An air-driven robot wrist turns through 90 degrees between two end positions, and two of these pieces at each end, 160 a year in all, set where it halts. Each sits on the outer face of a 16 mm aluminium side plate. At the end of travel the back of the tool plate stands 35 mm from the pivot axis and is met 31 mm to the side of that axis, with 3 kN per piece. The end position must be adjustable and lockable.

The stop has to take 3 kN again and again and still allow fine setting. A small steel block with an M8 screw through it does both: the screw's head meets the tool plate, and a nut locks it.

The block is 42 x 20 x 20 mm, milled from S235 and blackened. Its face stands 12 mm from the tool plate, which just takes the 8 mm head and a 4 mm nut, so from there the screw can only be set outward.

Two M8 screws, 26 mm apart, hold it to the side plate. At about 17 kN of preload each and a friction of 0.15 they resist 5 kN, so they aren't loaded in shear. The stop screw passes midway between them with 4.5 mm of metal on each side.

The thread runs through the full 20 mm. With the nut under its head, the 20 mm long screw fills 16 mm of it, 2 diameters, less whatever it is set outward. That is still ample for 3 kN, so the thread lasts through many settings.

The model, in CadQuery:

```python
"""Flip stop.

The origin is the middle of the face on the side plate, 13 mm from the pivot axis toward the tool plate and 31 mm to the side of it.
x points to the tool plate, and z away from the side plate.
"""

import cadquery as cq

ANVIL_L, ANVIL_W, ANVIL_HOLES = 42, 20, 26
THREADS = {3: (0.5, 5.5, 2.5, 3.4, 6.5), 4: (0.7, 7, 3, 4.5, 8), 5: (0.8, 8.5, 4, 5.5, 10), 6: (1, 10, 5, 6.6, 11), 8: (1.25, 13, 6, 9, 15),
           10: (1.5, 16, 8, 11, 18), 12: (1.75, 18, 10, 13.5, 20), 16: (2, 24, 14, 17.5, 26), 20: (2.5, 30, 17, 22, 33)}

stop = (
    cq.Workplane("XY")
    .box(ANVIL_W, ANVIL_L, ANVIL_W, centered=(True, True, False))
    .edges("|Z")
    .fillet(2)
    .faces(">Z")
    .workplane(origin=(0, 0, ANVIL_W))
    .pushPoints([(0, -ANVIL_HOLES / 2), (0, ANVIL_HOLES / 2)])
    .hole(THREADS[8][3])
)
stop_hole = cq.Workplane("YZ", origin=(0, 0, ANVIL_W / 2)).circle(8 / 2).extrude(ANVIL_W, both=True)

result = stop.cut(stop_hole)
```
